- Finger button that works a small switch inside a plastic housing.
- Datum: the wall's inner face, outward positive, on the button's axis.
- Wall: a 4.2 mm hole; the rim round it ends at +3.
- Stop: a fixed face at −2.0, in a pocket 6.6 wide, with a 3.8 mm slot through it.
- Rubber pad, 3 mm across and 2 thick, about 13 N/mm: it sits on the button's inner end, passes the slot and just meets the switch's stem at −3.1.
- Switch: clicks at 1.6 N after 0.2 mm, pushes back by itself, and may take 10 N at most.
- A finger may push with 20 N, and must still feel the button over the rim when it is fully in.
- The button must not fall out. It is put in from inside.
- 400 a year, indoors.

The switch may see only half of what a finger can give, so the button needs its own stop. A flange, 6 mm across and 1 mm thick, does two jobs: it is too wide for the 4.2 mm hole, and it lands on the fixed face after 0.7 mm. By then the switch has used 0.2 mm and the pad is squeezed by 0.5, which passes on 0.5 × 13 = 6.5 N. The other 13.5 of the 20 N land on about 12 mm² of flange, 1.1 MPa.

The click comes early enough: 0.2 mm plus 1.6 / 13 = 0.12 mm in the pad.

The stem is 3.6 mm thick, 0.3 mm clear a side. The cap is 6.5 mm tall over all, so 1.5 mm still stands over the rim when it is pressed. A shallow dimple, 2.2 mm across, marks the middle. A recess 0.2 mm deep centres the pad.

It is printed in PLA on its flange, solid and in fine layers, which suits so small a round.

The model, in FreeCAD:

```python
"""Button cap. The flange's back lies on z = 0."""

import FreeCAD as App
import Part
from FreeCAD import Vector

FIT = 0.2  # the pad's play across its seat, 0.1 a side
SLIDE = 0.3  # depth of the dimple
LEAD_IN = 0.4
HEAD_W = 42
KEYS_PROUD = 3.2
BUTTON_D = 3.6
BUTTON_DIMPLE = 2.2
KEYS_X, KEYS_DEPTH = 17.7, 1.8  # the flange's back at rest, from the housing's middle (1.3 inside the wall's inner face), and how far the pad reaches inward from there
BUTTON_FLANGE_D = 6
BUTTON_FLANGE_T = 1
KEY_PAD_D, KEY_PAD_T = 3, 2  # 70 Shore A, about 13 N/mm: it takes the stroke past the click, so the switch gets under 10 N however hard the push

top = HEAD_W / 2 + KEYS_PROUD - KEYS_X
cap = Part.makeCylinder(BUTTON_D / 2, top)
cap = cap.makeFillet(LEAD_IN, [e for e in cap.Edges if abs(e.CenterOfMass.z - top) < 1e-4])
cap = cap.fuse(Part.makeCylinder(BUTTON_FLANGE_D / 2, BUTTON_FLANGE_T)).removeSplitter()
seat = Part.makeCylinder((KEY_PAD_D + FIT) / 2, KEY_PAD_T - KEYS_DEPTH)  # seat of the pad
dimple = Part.makeCone(BUTTON_DIMPLE / 4, BUTTON_DIMPLE / 2, SLIDE, Vector(0, 0, top - SLIDE))
cap = cap.cut(seat).cut(dimple)

result = cap
Part.show(result)
```
